A small toothed belt in a robot's wrist has fixed pulleys, and is tightened by a ball bearing that rolls on its back. This piece carries that bearing and sets its position.

Measured from the flat wall on which it stands:
- One M5 thread in the wall holds it.
- The belt runs 6 to 15 mm above the wall.
- The bearing is 12 × 32 × 10 mm. Its outer ring must turn freely.
- The bearing must be able to shift by at least 3 mm, to take up the tolerance of belt and pulleys.
- The belt presses on it with about 50 N.
- The cover leaves 22 mm of height, screw head included.
- A fitter must be able to adjust it with a simple pin while tightening the screw.
- Volume: 1,500 a year.

With a single thread in the wall, the simplest adjustment is a round piece whose screw hole lies off centre. The hole is 2 mm out, so half a turn shifts the bearing by 4 mm, and the screw then locks it.

The foot is 17 mm across and 5.5 mm high. It puts the bearing at 5.5 to 15.5 mm, across the whole belt, and touches only the inner ring. Above it comes the 12 mm seat, up to 16 mm, which with a 5 mm screw head stays under the cover.

The offset leaves 1.25 mm of wall on the thin side of the seat. The screw clamps that in compression, and C45 steel bears it easily with 50 N on the bearing. A 2.5 mm hole in the side of the foot takes the pin. The piece is turned and drilled, and its seat ground for the bearing.

The model, in FreeCAD:

```python
"""Eccentric."""

import FreeCAD as App
import Part
from FreeCAD import Vector

EDGE = 0.5  # lead-in chamfer
CLEAR = {3: 3.4, 4: 4.5, 5: 5.5, 6: 6.6, 8: 9, 10: 11, 12: 13.5, 16: 17.5, 20: 22}
X, Y, Z = Vector(1, 0, 0), Vector(0, 1, 0), Vector(0, 0, 1)

BELT_TRACK = 5
IDLER_THROW = 2

shoulder, top = BELT_TRACK + 0.5, BELT_TRACK + 11
profile = [  # (diameter, z)
    (0, 0),
    (17 - 2 * EDGE, 0),
    (17, EDGE),
    (17, shoulder - EDGE),
    (17 - 2 * EDGE, shoulder),
    (12, shoulder),
    (12, top - EDGE),
    (12 - 2 * EDGE, top),
    (0, top),
]
points = [Vector(d / 2, 0, z) for d, z in profile]
ECCENTRIC = Part.Face(Part.makePolygon(points + points[:1])).revolve(Vector(0, 0, 0), Z, 360)

ECCENTRIC_SCREW = Part.makeCylinder(CLEAR[5] / 2, top + 2, Vector(IDLER_THROW, 0, -1), Z)

# and a hole for the pin that turns it
d, depth = 2.5, 5
pin_hole = Part.makeCylinder(d / 2, depth + 1, Vector(-8.5 - 1, 0, 2.8), X)
pin_tip = Part.makeCone(d / 2, 0, 0.3 * d, Vector(-8.5 + depth, 0, 2.8), X)

result = ECCENTRIC.cut(ECCENTRIC_SCREW).cut(pin_hole.fuse(pin_tip)).removeSplitter()
Part.show(result)
```
